A small hydraulic motor drives the eccentric shaft that shakes a concrete float. Design the part that holds the motor in line with the shaft and surrounds their coupling.

Interfaces, about the shaft's axis:
- Motor: face 38 mm from the housing wall, pilot 50.8 mm in diameter, two M10 screws 82.55 mm apart, one above the other. The screws enter from the motor's side.
- Wall: two M10 bolts 99 mm apart, side by side. They also hold the shaft's bearing on the wall's far side. The coupling drops into a slot in the wall, 34 mm wide, which runs from the shaft up to the wall's top edge, 46 mm above the axis. The part must cover this slot.
- Coupling: 30 mm in diameter; it starts 16 mm from the motor's face and passes on through the wall.

Loads and surroundings:
- The motor weighs 1.45 kg and gives up to 3.8 N m at 3,900 to 5,500 rpm.
- The wall shakes with a 3 kN eccentric.
- Wet concrete splashes the outside.

Yearly need: 150.

Alignment decides this part: pilot bore and both end faces must be true to each other. I mill it from 6061-T6 plate, which avoids weld distortion and adds little mass to the shaken housing.

A 50.85 mm bore runs right through. It locates the motor's pilot with 0.05 mm of play and leaves 10 mm round the coupling. The neck about it has a 34 mm radius, so its wall is 8.6 mm thick, with ears for the motor's screws. These are tapped M10, 18 mm deep, since the wall lies behind them and leaves no room for nuts.

The foot is 8 mm thick and spreads beyond the neck to the wall's bolts, whose heads and washers clear the neck. It also reaches 55 mm up from the axis and laps the sides of the wall's slot by over 7 mm, which keeps splashes off the coupling. The wall bolts' holes are 11 mm, so the bracket can shift by half a millimetre while a mandrel in the bore lines it up.

Faces and bore are masked from the powder coat, which would spoil the fit.

The model, in CadQuery:

```python
"""Motor bracket. Stands the motor off the wall and houses its coupling; z = 0 is the motor's face."""

import math
import cadquery as cq

SIDES = (-1, 1)


def tan(degrees):
    return math.tan(math.radians(degrees))


CLEAR = {3: 3.4, 5: 5.5, 6: 6.6, 8: 9, 10: 11, 12: 13.5}  # ISO 273, medium
PITCH = {3: 0.5, 5: 0.8, 6: 1, 8: 1.25, 10: 1.5, 12: 1.75, 14: 1.5, 16: 2, 19.05: 1.59, 20: 1.5, 22: 1.5, 25.4: 1.27, 42.8: 1.41}
VIB_PILOT = 50.8
VIB_BOLTS = 82.55
VIB_EAR = 10
VIB_SEAT, BRACKET_HEIGHT, BRACKET_FOOT, BRACKET_THREAD, BRACKET_DRILLED = VIB_PILOT + 0.05, 38, 8, 18, 24
BEARINGS = {"front": (25.4, 99, 35.7, 13, 15.5), "rear": (19.05, 90, 33.3, 11, 11.5)}  # bore, bolt centres, height, foot, ear: UCFL205-16 and UCFL204-12


def on_circle(circle, angle):
    x, y, radius = circle
    return (x + radius * math.cos(angle), y + radius * math.sin(angle))


def outline(plane, *lobes):
    """A closed outline that wraps round circles (x, y, radius), given counterclockwise."""
    following = lobes[1:] + lobes[:1]
    angles = []  # where each straight side touches its two circles
    for (ax, ay, ar), (bx, by, br) in zip(lobes, following):
        lean = (ar - br) / math.hypot(bx - ax, by - ay)
        angles.append(math.atan2(by - ay, bx - ax) - math.acos(lean))
    wire = plane.moveTo(*on_circle(lobes[0], angles[0]))
    for lobe, before, after in zip(following, angles, angles[1:] + angles[:1]):
        turn = (after - before) % (2 * math.pi)
        wire = wire.lineTo(*on_circle(lobe, before)).threePointArc(on_circle(lobe, before + turn / 2), on_circle(lobe, after))
    return wire.close()


def tapped_hole(size, thread_depth, drilled):
    """A drilled hole with its point, going down from the origin, tapped to thread_depth."""
    d = round(size - PITCH[size] + 0.01, 1)
    return (
        cq.Workplane("XZ")
        .polyline([
            (0, 0),
            (size / 2, 0),
            (size / 2, -thread_depth),
            (d / 2, -thread_depth),
            (d / 2, -drilled),
            (0, -drilled - d / 2 / tan(59)),
        ])
        .close()
        .revolve(360, (0, 0), (0, 1))
    )


def bracket_foot():
    ear = BEARINGS["front"][1] / 2
    return outline(
        cq.Workplane("XY", origin=(0, 0, -BRACKET_HEIGHT)),
        (ear, 0, 13), (14, 44, 11), (-14, 44, 11), (-ear, 0, 13), (-14, -44, 11), (14, -44, 11),
    )


def bracket_neck():
    """A two-bolt flange."""
    return outline(
        cq.Workplane("XY"),
        (0, 0, 34), (0, VIB_BOLTS / 2, VIB_EAR), (0, 0, 34), (0, -VIB_BOLTS / 2, VIB_EAR),
    )


seat = cq.Workplane("XY").circle(VIB_SEAT / 2).extrude(-BRACKET_HEIGHT)
foot_holes = (
    cq.Workplane("XY")
    .pushPoints([(side * BEARINGS["front"][1] / 2, 0) for side in SIDES])
    .circle(CLEAR[10] / 2)
    .extrude(-BRACKET_HEIGHT)
)

result = (
    bracket_neck().extrude(-BRACKET_HEIGHT)
    .union(bracket_foot().extrude(BRACKET_FOOT))
    .cut(seat)
    .cut(foot_holes)
)
for side in SIDES:
    result = result.cut(tapped_hole(10, BRACKET_THREAD, BRACKET_DRILLED).translate((0, side * VIB_BOLTS / 2, 0)))
```
